- Upper hinge pin of an oven door. The door is already standing on its lower pivot when this pin comes down into it.
- Above: a 3 mm stainless 304 plate with a 7.2 mm hole. The pin must be fixed there for good and square to the plate, with nothing left standing on top, since that face is polished.
- Below: a flanged dry bush in the door, bore 10 mm, 7 mm long, its upper end 2.5 mm under the plate.
- Load: 190 N sideways in the bush, from someone leaning on the open door.
- The door turns through 120°, many times a day, warm and without oil.
- One per oven, 2,000 a year.

The pin is welded, so it is 304 like its plate; free-cutting 303 turns better but tends to crack in the weld. It is turned from bar in one set-up, which keeps both diameters true to each other.

The running part is 9.9 mm across, 0.1 under the bush. It is 9 mm long, so 6.5 mm sits in the bush and the end stops just short of its far side. Pressure is 190 / (10 x 6.5) = 2.9 MPa, light for a dry bush.

A 7 mm tenon, 3 mm long, fills the plate's hole. The step from 9.9 to 7 pulls up against the underside and squares the pin. The tenon's upper edge has a 1 mm chamfer that makes a groove for the weld, so polishing flush still leaves weld metal in the joint. A 0.5 mm chamfer at the lower end finds the bush.

CAD program (CadQuery, mm):

```python
"""Top pin."""

import cadquery as cq

PLATE = 3
PIN_D = 10
PIN_L = 9
PIN_PLAY = 0.1
TENON_D, WELD_CHAMFER = 7, 1  # the top pin passes through its plate

tenon = cq.Workplane("XY").circle(TENON_D / 2).extrude(PLATE)

result = (
    cq.Workplane("XY")
    .circle((PIN_D - PIN_PLAY) / 2)
    .extrude(-PIN_L)
    .union(tenon)
    .faces("<Z")
    .edges()
    .chamfer(0.5)
    .faces(">Z")
    .edges()
    .chamfer(WELD_CHAMFER)  # plug-welded from above, and polished flush
)
```
